An absolute multi-turn encoder has to read the steering angle of a drive unit from the teeth of its slewing ring. You are designing the gear between them.

The ring has 138 external teeth of module 3.25, 20° pressure angle, and a 38 mm face. Take its lower face as z = 0, with the steering axis as centre. The encoder's shaft is upright at radius 251.9 mm. It is 6 mm thick with a flat 2.5 mm from its axis, and it ends at z = −8. Screw heads on the encoder's bracket reach up to z = −22.

A disc of 240 mm radius turns with the encoder; it fills z = −25 to −9. Stop pieces up to radius 222 mm pass below the ring, down to z = −8. The gear carries only the encoder's friction. Steering covers 300° in all, slowly, in dust. We build 200 units a year.

The centre distance and module leave (2 × 251.9/3.25) − 138 = 17 teeth. That is also the fewest that a 20° gear can have without undercut.

The shaft ends below the ring, and the teeth would hit the disc and the stop pieces if they sat at shaft height. So the gear has a slim hub, 18 mm across and 22 mm long, which passes the disc's edge with 3 mm to spare. It lifts the teeth to 1 mm above the ring's lower face. An 11 mm face is ample for encoder friction.

The hub grips 13 mm of shaft, and an M4 set screw bears on the flat. The teeth are thinned by 0.3 mm so that they never bind; at the ring this is 0.08° of steering play.

It is turned from C45 and its bore reamed. The teeth are milled one by one, which saves a hob for 200 gears.

CAD program (build123d, mm):

```python
"""Encoder pinion, about its own axis. Its hub's lower end is on z = 0 here, which is 21 mm below the ring's lower face."""

from math import acos, cos, degrees, hypot, pi, radians, sin, tan
from build123d import *

BREAK = 0.5
MODULE = 3.25
PINION_TEETH, PINION_FACE, PINION_BACKLASH = 17, 11, 0.3
PINION_HUB_D = 18
PINION_HUB_L = 22
PINION_SCREW_Z = 6
ENCODER_SHAFT_D = 6


def polar(r, angle):
    return r * cos(radians(angle)), r * sin(radians(angle))


def chamfered(corners):
    """Plain points from (r, z) corners; a third number is that corner's chamfer."""
    points = []
    for i, (r, z, *size) in enumerate(corners):
        for other in (corners[i - 1], corners[(i + 1) % len(corners)]) if size else ():
            share = size[0] / hypot(other[0] - r, other[1] - z)
            points.append((r + (other[0] - r) * share, z + (other[1] - z) * share))
        if not size:
            points.append((r, z))
    return points


def half_section(corners):
    with BuildSketch(Plane.XZ) as section:
        Polygon(*chamfered(corners), align=None)
    return section.sketch


def spur_outline(teeth, backlash):
    """Involute teeth of 20 degrees, the first on +x."""
    r = MODULE * teeth / 2
    base, tip, root = r * cos(radians(20)), r + MODULE, r - 1.25 * MODULE
    involute = lambda radius: tan(a := acos(min(base / radius, 1))) - a
    half = lambda radius: degrees((pi * MODULE / 2 - backlash) / (2 * r) + involute(r) - involute(radius))
    foot = max(base, root)
    with BuildSketch() as tooth:
        with BuildLine():
            for side in (-1, 1):
                ThreePointArc(*[polar(q, side * half(q)) for q in (foot, (foot + tip) / 2, tip)])
            Line(polar(tip, -half(tip)), polar(tip, half(tip)))
            Polyline(*[polar(q, side * half(foot)) for q, side in ((foot, -1), (root - 1, -1), (root - 1, 1), (foot, 1))])
        make_face()
    with BuildSketch() as gear:
        Circle(root)
        with PolarLocations(0, teeth):
            add(tooth.sketch)
    return gear.sketch


def pinion_profile():
    tip, top = MODULE * (PINION_TEETH / 2 + 1), PINION_HUB_L + PINION_FACE
    bore = ENCODER_SHAFT_D / 2
    return [(bore, 0, BREAK), (PINION_HUB_D / 2, 0, BREAK), (PINION_HUB_D / 2, PINION_HUB_L), (tip, PINION_HUB_L), (tip, top), (bore, top)]


with BuildPart() as pinion:
    revolve(half_section(pinion_profile()))
    extrude(spur_outline(PINION_TEETH, PINION_BACKLASH), PINION_HUB_L + PINION_FACE, mode=Mode.INTERSECT)
    with Locations(Plane.YZ.offset(PINION_HUB_D / 2)), Locations((0, PINION_SCREW_Z)):
        Hole(4 / 2, PINION_HUB_D / 2)

result = pinion.part
```
